- Middle gear of a three-stage wheel drive; the same piece serves twice in each drive, so 400,000 a year are needed.
- Each stage: 3.79:1 on 20.1 mm centres, module 0.6, 20°.
- Driven by a 14-tooth pinion with shift +0.25, 5 mm wide. Drives a 53-tooth wheel with shift -0.25, 4 mm wide, which starts 4.7 mm further along the axis than this gear's own wheel.
- Turns on a fixed 2 mm steel pin between two faces 9.55 mm apart.
- Worst place: 35 N on the output teeth at a stall, 7.5 N in normal running. Fastest place: about 1,200 rpm.
- Greased, closed case.

One moulding carries both toothings, so no joint has to pass the torque. The wheel has 53 teeth and the pinion 14; the pinion's +0.25 shift avoids undercut, and the wheel's -0.25 keeps the centres at 20.1 mm.

The stall load decides the material: 35 N over a 4 mm face with a form factor of 0.3 gives 49 MPa at the root. Acetal bears that as a rare peak, and running stress is near 10 MPa. It meets acetal on the output side, and in the second place on the input side too, where the first gear's pinion drives it, so it relies on the grease.

The wheel is 4 mm wide and the pinion 5 mm, 9 mm in all, which leaves 0.55 mm of end play. A recess 2 mm deep thins the web to 2 mm, close to the rim and hub, so the wheel cools evenly and stays round. The bore is 2.15 mm, free on the pin.

CAD program (CadQuery, mm):

```python
"""Step gear."""

import math
import cadquery as cq


def tan(degrees):
    return math.tan(math.radians(degrees))


def toward(point, length, angle):
    return point[0] + length * math.cos(math.radians(angle)), point[1] + length * math.sin(math.radians(angle))


PIN_BORE = 2.15
MODULE, PINION_TEETH, GEAR_TEETH, SHIFT, BACKLASH = 0.6, 14, 53, 0.25, 0.1
GEAR_W = 4
PINION_W = 5


def teeth(count, module, shift=0.0, z=0):
    """A spur gear of 20 degrees, one tooth on +x."""
    pitch = module * count / 2
    base, tip, root = pitch * math.cos(math.radians(20)), pitch + module * (1 + shift), pitch - module * (1.25 - shift)
    start = max(base, root)
    middle_r = (start + tip) / 2

    def half(r):
        roll = math.acos(min(1, base / r))
        at_pitch = (math.pi / 2 + 2 * shift * tan(20) - BACKLASH / module) / count
        return math.degrees(at_pitch + tan(20) - math.radians(20) - math.tan(roll) + roll)

    def flank(r, middle, side):
        return toward((0, 0), r, middle + side * half(r))

    outline = cq.Workplane("XY", origin=(0, 0, z))
    for k in range(count):
        middle = 360 * k / count
        foot = toward((0, 0), root, middle - half(start))
        outline = outline.lineTo(*foot) if k else outline.moveTo(*foot)
        if start > root:
            outline = outline.lineTo(*flank(start, middle, -1))
        outline = (
            outline.threePointArc(flank(middle_r, middle, -1), flank(tip, middle, -1))
            .lineTo(*flank(tip, middle, 1))
            .threePointArc(flank(middle_r, middle, 1), flank(start, middle, 1))
        )
        if start > root:
            outline = outline.lineTo(*toward((0, 0), root, middle + half(start)))
    return outline.close()


def make_step_gear():
    gear = teeth(GEAR_TEETH, MODULE, -SHIFT).extrude(GEAR_W)
    lean = 2 * tan(3)
    pocket = (
        cq.Workplane("XZ")
        .polyline([(6 / 2, 0), (26.5 / 2, 0), (26.5 / 2 - lean, 2), (6 / 2 + lean, 2)])
        .close()
        .revolve(360, (0, 0, 0), (0, 1, 0))
    )
    pinion = teeth(PINION_TEETH, MODULE, SHIFT, z=GEAR_W).extrude(PINION_W)
    # A round hole with a lead-in chamfer.
    return (
        gear.cut(pocket)
        .union(pinion)
        .faces("<Z")
        .workplane(origin=(0, 0, 0))
        .cskHole(PIN_BORE, PIN_BORE + 2 * 0.3, 90)
    )


result = make_step_gear()
```
